A cast hood covers the terminals on a motor's rear wall, and the joint between them has to resist splashing coolant. The seal lies under the hood's foot.

- The foot is 148 mm wide and 178 mm high outside, with corner radii of 17 mm below and 28 mm above. Inside the hood's wall, the space is 136 x 166 mm.
- Four screws hold the hood, 79 mm left and right of its middle. Each stands on a 9.5 mm round pad, 2 mm high, which rests on the motor's flat, turned wall.
- The hood is earthed through these pads, so nothing may lie under them.
- The seal should stay on the hood when it is lifted off.
- One per motor, 3,000 a year.

The screws stand outside the foot, so the seal can be one unbroken loop without a hole. I give it the opening of the wall, 136 x 166 mm. With the foot's whole outline, 148 x 178 mm, the band would be 6 mm wide, but at the sides its edge would pass only 0.25 mm inside the pads, which must stay bare for the earth. That is too little: foam cut with a steel rule can be about 0.5 mm out, and it spreads a little when squeezed, so its edge can be caught under a pad. So the loop's outside lies 1 mm inside the foot's all round, and measures 146 x 176 mm. The band is then 5 mm wide all the way round and clears the pads by 1.25 mm.

The pads hold the joint at 2 mm. Closed-cell foam 3 mm thick is then squeezed by a third, enough to close on the cast foot with little force from four screws. It is bonded to the hood, so it comes off with it.

A steel-rule die cuts the loop from sheet. The corners follow the hood's, with outside radii of 16 mm below and 27 mm above, so the band does not narrow there.

CAD program (OpenSCAD, mm):

```openscad
// Hood gasket.

$fn = 96;

GASKET_T = 3;
HOOD_W = 144;
HOOD_H = 174;
HOOD_R = 15;
HOOD_WALL = 4;
HOOD_RIM = 2;
GASKET_INSET = 1;  // from the foot's edge, to keep the foam clear of the earthing pads
SHELF_R = 26;

module hood_outline(inset = 0) {
    hull()
        for (side = [-1, 1]) {
            translate([side * (HOOD_W / 2 - HOOD_R), -HOOD_H / 2 + HOOD_R])
                circle(r = HOOD_R - inset);
            translate([side * (HOOD_W / 2 - SHELF_R), HOOD_H / 2 - SHELF_R])
                circle(r = SHELF_R - inset);
        }
}

module gasket() {
    linear_extrude(height = GASKET_T)
        difference() {
            hood_outline(GASKET_INSET - HOOD_RIM);
            hood_outline(HOOD_WALL);
        }
}

gasket();
```
